- Job: close the rear of a robot's base and carry every outside connection. 1,500 a year.
- Datum: x from the base's centreline, z from the foot's underside, seen from inside with x to the right.
- Base: flat rear face 138 wide and 207 high, with an opening at x ±54, z 20 to 190. M4 threads at (±60, 13), (±60, 104), (±60, 195).
- Two round sockets at (26, 144) and (26, 56): 32.5 mm body inside, 46 mm square flange outside, four M3 screws on a 52 mm circle at 45°.
- Screw-in fittings: M16×1 at (−40, 95) and (−30, 156); M8×1 at (−40, 56); M6×1 air ports at x = ±12 and ±36, z = 180.
- Inside: an M4 earth terminal at (26, 104) and an M3 suppressor at (−26, 126).
- Loads: plugs pushed and pulled by hand. Indoors, IP40.

The fittings have no nuts, so the plate itself must hold their threads. I make it 4 mm thick. That gives four turns on the 1 mm pitches and eight on the M3 screws.

It is 5052 aluminium, cut by laser, then drilled and tapped, and painted on the outside only, with the threads plugged. The inside stays bare, because paint under the earth terminal would insulate it. Nothing needs a bend, because the base's face is flat.

The outline is 132 × 196 mm with 8 mm corners. It overlaps the opening by 12 mm at the sides and top and by 14 mm at the bottom, which leaves room for the six M4 screws outside the opening. Their holes are 4.5 mm.

The large sockets pass through 33 mm holes, 0.5 mm wider than their bodies, and their flanges cover the gap. All connections sit on this one plate, so it can be wired and tested on the bench and then fitted as a unit.

CAD program (build123d, mm):

```python
"""Connector plate. The inside is z = 0 and the outside z = 4; x is the brief's x, and y is the brief's z with its sign changed."""

import math
from typing import NamedTuple
from build123d import *

PITCH = {2.5: 0.45, 3: 0.5, 4: 0.7, 5: 0.8, 6: 1, 8: 1.25, 12: 1.75, 16: 2}
CLEAR = {2.5: 2.9, 3: 3.4, 4: 4.5, 5: 5.5, 6: 6.6, 8: 9, 12: 13.5}


def polar(r, angle, at=(0, 0)):
    return at[0] + r * math.cos(math.radians(angle)), at[1] + r * math.sin(math.radians(angle))


def ring(d, count, start=0, at=(0, 0)):
    return [polar(d / 2, start + 360 * k / count, at) for k in range(count)]


def both(*points):
    """The points and their mirror images in u."""
    return [(s * u, v) for u, v in points for s in (1, -1)]


def disc(d, u=0, v=0):
    return [(u, v, d / 2)]


def rect(u0, u1, v0, v1, r):
    return [(u0 + r, v0 + r, r), (u1 - r, v0 + r, r), (u1 - r, v1 - r, r), (u0 + r, v1 - r, r)]


def tangent(a, b):
    """The direction, in degrees, of the band's outward normal between two circles."""
    return math.degrees(math.atan2(b[1] - a[1], b[0] - a[0]) - math.acos(round((a[2] - b[2]) / math.dist(a[:2], b[:2]), 12)))


PANEL, PANEL_T = rect(-66, 66, 6, 202, 8), 4
PANEL_SCREWS = both((60, 13), (60, 104), (60, 195))
POWER_SOCKET, SIGNAL_SOCKET, USER_SOCKET, NETWORK_SOCKET, BRAKE_BUTTON = (26, 144), (26, 56), (-40, 95), (-40, 56), (-30, 156)
BASE_AIR = [(x, 180) for x in (-36, -12, 12, 36)]
MAIN_SOCKET_D = 36
MAIN_SOCKET_PCD = 52
PANEL_EARTH = (26, 104)
SUPPRESSOR = (-26, 126)
USER_SOCKET_SIZE, NETWORK_SOCKET_SIZE, BUTTON_SIZE, AIR_PORT_SIZE = (16, 1, 25, 20, 12), (8, 1, 11, 10, 12), (16, 1, 18, 5, 20), (6, 1, 8, 5, 13)
AXES = {"X": Vector(1, 0, 0), "Y": Vector(0, 1, 0), "Z": Vector(0, 0, 1)}
CUT = Mode.SUBTRACT


def across(axis, level):
    """The sketch plane square to an axis: (u, v) is (y, z) for X, (x, z) for Y and (x, y) for Z."""
    return {"X": Plane.YZ.offset(level), "Y": Plane.XZ.offset(-level), "Z": Plane.XY.offset(level)}[axis]


def band(outline):
    """The face inside an outline."""
    if len(outline) == 1:
        u, v, r = outline[0]
        return Face(Wire.make_circle(r, Plane((u, v, 0))))
    normals = [tangent(a, b) for a, b in zip(outline, outline[1:] + outline[:1])]
    edges = []
    for k, (u, v, r) in enumerate(outline):
        start, end, after = normals[k - 1], normals[k], outline[(k + 1) % len(outline)]
        turn = (end - start) % 360 - (360 if r < 0 else 0)
        edges.append(Edge.make_three_point_arc(*(polar(r, start + turn * t, (u, v)) for t in (0, 0.5, 1))))
        line = polar(r, end, (u, v)), polar(after[2], end, after)
        if math.dist(*line) > 0.001:
            edges.append(Edge.make_line(*line))
    return Face(Wire(edges))


def pad(axis, outline, start, end, mode=Mode.ADD):
    """Extrudes an outline along an axis."""
    return extrude(across(axis, start) * band(outline), end - start, dir=AXES[axis], mode=mode)


def spin(*corners, mode=Mode.ADD):
    """Revolves a polygon of (radius, z) or (radius, z, fillet) about Z."""
    face = Face(Wire.make_polygon([(c[0], 0, c[1]) for c in corners]))
    for r, z, radius in (c for c in corners if len(c) == 3):
        face = face.fillet_2d(radius, [face.vertices().sort_by_distance((r, 0, z))[0]])
    return revolve(face, Axis.Z, mode=mode)


def sense(side):
    return 1 if side[0] == "+" else -1


class Holes(NamedTuple):
    """Holes from one side: "drill", "flat" (a counterbore), "ream" or "tap". A tapped hole is drilled three pitches deeper."""
    name: str
    side: str
    points: list
    d: float
    top: float
    depth: float
    kind: str = "drill"
    tilt: float = 0
    fine: float = 0

    @property
    def pitch(self):
        return self.fine or PITCH.get(self.d)

    @property
    def drill(self):
        return round(20 * (self.d - {"tap": self.pitch, "ream": 0.2}.get(self.kind, 0))) / 20

    @property
    def drill_depth(self):
        return self.depth + (3 * self.pitch if self.kind == "tap" else 0.55 if self.kind == "ream" else 0)

    def solids(self):
        r, core = self.d / 2, self.drill / 2
        point = 0 if self.kind == "flat" else core * math.tan(math.radians(20))
        with BuildPart() as tool:
            spin((0, 0), (r, 0), (r, -self.depth), *([(core, -self.depth), (core, -self.drill_depth)] if core < r else []), (0, -self.drill_depth - point))
        return [Rot(self.tilt, 0, 0) * place * tool.solid() for place in facing(self.side, self.points, self.top)]


def facing(side, points, level):
    """A place at each point of a plane, with its Z toward that side."""
    plane = across(side[1], level)
    return [Plane(plane.from_local_coords(p), plane.x_dir, AXES[side[1]] * sense(side)).location for p in points]


def machined(blank, room, cuts):
    """A blank less its hollow and all that is machined, one set-up after another."""
    with BuildPart() as piece:
        add(blank)
        if room:
            add(room, mode=CUT)
        for side in dict.fromkeys(cut.side for cut in cuts):
            add([solid for cut in cuts if cut.side == side for solid in cut.solids()], mode=CUT)
    return piece.part


class Plate(NamedTuple):
    """A flat piece: its outline, the openings cut with it, and the holes drilled afterwards."""
    outline: list
    thickness: float
    openings: list
    drilled: tuple = ()


def holes(d, points):
    return [disc(d, *p) for p in points]


def tapped(name, points, size, thickness):
    return Holes(name, "+Z", points, size[0], thickness, thickness + 2 * size[1], "tap", fine=size[1])


def flipped(points):
    """Points (x, z) of the base's rear face as (x, -z) on the plate, in reverse order so that an outline stays anticlockwise."""
    return [(p[0], -p[1], *p[2:]) for p in points][::-1]


MAIN_SOCKET_SCREWS = [p for at in (POWER_SOCKET, SIGNAL_SOCKET) for p in ring(MAIN_SOCKET_PCD, 4, 45, at)]
CONNECTOR_PLATE = Plate(flipped(PANEL), PANEL_T, holes(CLEAR[4], flipped(PANEL_SCREWS)) + holes(MAIN_SOCKET_D - 3, flipped([POWER_SOCKET, SIGNAL_SOCKET])),
                        (tapped("socket and suppressor screws", flipped([*MAIN_SOCKET_SCREWS, SUPPRESSOR]), (3, 0.5), PANEL_T),
                         tapped("earth screw", flipped([PANEL_EARTH]), (4, 0.7), PANEL_T),
                         tapped("user socket", flipped([USER_SOCKET]), USER_SOCKET_SIZE, PANEL_T),
                         tapped("network socket", flipped([NETWORK_SOCKET]), NETWORK_SOCKET_SIZE, PANEL_T),
                         tapped("button", flipped([BRAKE_BUTTON]), BUTTON_SIZE, PANEL_T),
                         tapped("air ports", flipped(BASE_AIR), AIR_PORT_SIZE, PANEL_T)))
plate = CONNECTOR_PLATE

with BuildPart() as blank:
    pad("Z", plate.outline, 0, plate.thickness)
    extrude([band(opening) for opening in plate.openings], plate.thickness, mode=CUT)

result = machined(blank.part, None, plate.drilled)
```
